On top of a driverless truck stands a navigation lidar that needs a roof against knocks and overhead light. The roof also carries the red beacon.

Datum: lidar axis on the top face of its beam, x forward. The lidar is 72 across at its foot, 64 at its head and 50 high. Two pillars, 12 in diameter, stand at (−18, ±72); their tops are at 68 and have M6 threads. The beacon sits at (−31, 0). It weighs 110 g, has a foot 64 across, fits a 22.3 mm panel hole and reaches 18 below the face it stands on. Leave the lowest 20 mm above the beam open all round for the lidar's view, and don't pass the beam's front edge at x 42. Indoor use, 200 a year.

A shallow tray turned upside down gives both a roof and a skirt from one sheet. I use 2 mm DC01, which folds well, laser cut and bent. The corners are welded shut and ground after folding, then the hood is powder coated.

On the pillars its top face comes to 70 mm. The beacon's stem reaches down to 52 and passes 2 mm over the lidar. The sides are 44 deep, so they end 26 mm above the beam and leave the view open.

In plan it measures 120 x 190. The front lies flush with the beam's edge, and the rear reaches 15 mm behind the beacon's foot. The width leaves 15 mm between each pillar and the side wall. Two 6.6 mm holes for the pillars and one of 22.3 for the beacon are cut with the blank.

CAD program (build123d, mm):

```python
"""Lidar hood, drawn in the truck's coordinates: the datum, the lidar's axis on the beam's top face, lies at (93, 0, 1765)."""

import math
from build123d import *

CUT = Mode.SUBTRACT
SIDES = (-1, 1)
X, Y, Z = Vector(1, 0, 0), Vector(0, 1, 0), Vector(0, 0, 1)
PLAN, SIDE, END = Plane.XY, Plane.XZ, Plane.YZ  # sketches in (x, y), (x, z) and (y, z)
CLEAR = {3: 3.4, 4: 4.5, 5: 5.5, 6: 6.6, 8: 9, 10: 11, 12: 13.5}  # ISO 273 clearance holes
PANEL_HOLE = 22.3


def grid(us, vs):
    return [(u, v) for u in us for v in vs]


PILLARS = grid((75,), (-72, 72))
HOOD_X, HOOD, HOOD_TOP, HOOD_T, BEACON_X = 75, (120, 190, 44), 1835, 2, 62


def path(corners, closed=False):
    """Lines through corners (u, v), each rounded by its third number."""
    ends, edges = [], []
    for k, corner in enumerate(corners):
        p, r = Vector(*corner[:2]), corner[2] if len(corner) > 2 else 0
        if not r:
            ends.append((p, None, p))
            continue
        a, b = ((Vector(*corners[j % len(corners)][:2]) - p).normalized() for j in (k - 1, k + 1))
        half = math.radians(a.get_angle(b)) / 2
        ends.append((p + a * r / math.tan(half), p + (a + b).normalized() * (r / math.sin(half) - r), p + b * r / math.tan(half)))
    for k, (start, middle, end) in enumerate(ends):
        if middle is not None:
            edges.append(Edge.make_three_point_arc(start, middle, end))
        if (closed or k + 1 < len(ends)) and (ends[(k + 1) % len(ends)][0] - end).length > 1e-6:
            edges.append(Edge.make_line(end, ends[(k + 1) % len(ends)][0]))
    return Wire(edges)


def outline(*corners):
    return Face(path(corners, True))


def shifted(corners, by):
    """The open line through corners, moved to its left."""
    points = [Vector(*c[:2]) for c in corners]
    lefts = [Z.cross((b - a).normalized()) for a, b in zip(points, points[1:])]
    moved = []
    for c, p, m, n in zip(corners, points, [lefts[0], *lefts], [*lefts, lefts[-1]]):
        q = p + (m + n) * by / (1 + m.dot(n))
        moved.append((q.X, q.Y, c[2] - math.copysign(1, m.cross(n).Z) * by) if len(c) > 2 else (q.X, q.Y))
    return moved


def strip(t, *corners):
    """The section of a bent sheet: one of its faces, and t of metal to the left."""
    return outline(*corners, *shifted(corners, t)[::-1])


def rectangle(u0, u1, v0, v1, r=0):
    return outline((u0, v0, r), (u1, v0, r), (u1, v1, r), (u0, v1, r))


def prism(face, plane, start, end, mode=Mode.ADD):
    """Extrudes a sketch on PLAN, SIDE or END from start to end along z, y or x."""
    way = Vector(*map(abs, plane.z_dir))
    extrude(Pos(way * start) * (plane * face), amount=end - start, dir=way, mode=mode)


def block(x0, x1, y0, y1, z0, z1, r=0, mode=Mode.ADD):
    prism(rectangle(x0, x1, y0, y1, r), PLAN, z0, z1, mode)


def rounds(d, plane, places, start, end, mode=Mode.ADD):
    prism(Sketch([Pos(*p) * Face(Wire.make_circle(d / 2)) for p in places]), plane, start, end, mode)


def holes(d, plane, places, start, end):
    rounds(d, plane, places, start, end, CUT)


def at(point, way=Z, across=None):
    """The place whose z points along way."""
    return Location(Plane(origin=point, x_dir=across or (Y if abs(Vector(way).X) > 0.9 else X), z_dir=way))


def pan(length, width, height, t):
    """A tray folded from one sheet, open upward. Its relieved corners are welded shut and ground after folding"""
    a, b, bend = length / 2, width / 2, 2 * t
    with BuildPart() as tray:
        for plane, half, other in ((SIDE, a, b), (END, b, a)):
            prism(strip(t, (-half, height), (-half, 0, bend), (half, 0, bend), (half, height)), plane, bend - other, other - bend)
        for s in SIDES:
            block(*sorted((s * a, s * (a - t))), t + 0.3 - b, b - t - 0.3, bend + t, height)
            block(t + 0.3 - a, a - t - 0.3, *sorted((s * b, s * (b - t))), bend + t, height)
    return tray.part


with BuildPart() as cover:
    add(at((HOOD_X, 0, HOOD_TOP), -Z) * pan(*HOOD, HOOD_T))
    holes(CLEAR[6], PLAN, PILLARS, HOOD_TOP - HOOD_T, HOOD_TOP)
    holes(PANEL_HOLE, PLAN, [(BEACON_X, 0)], HOOD_TOP - HOOD_T, HOOD_TOP)

result = cover.part
```
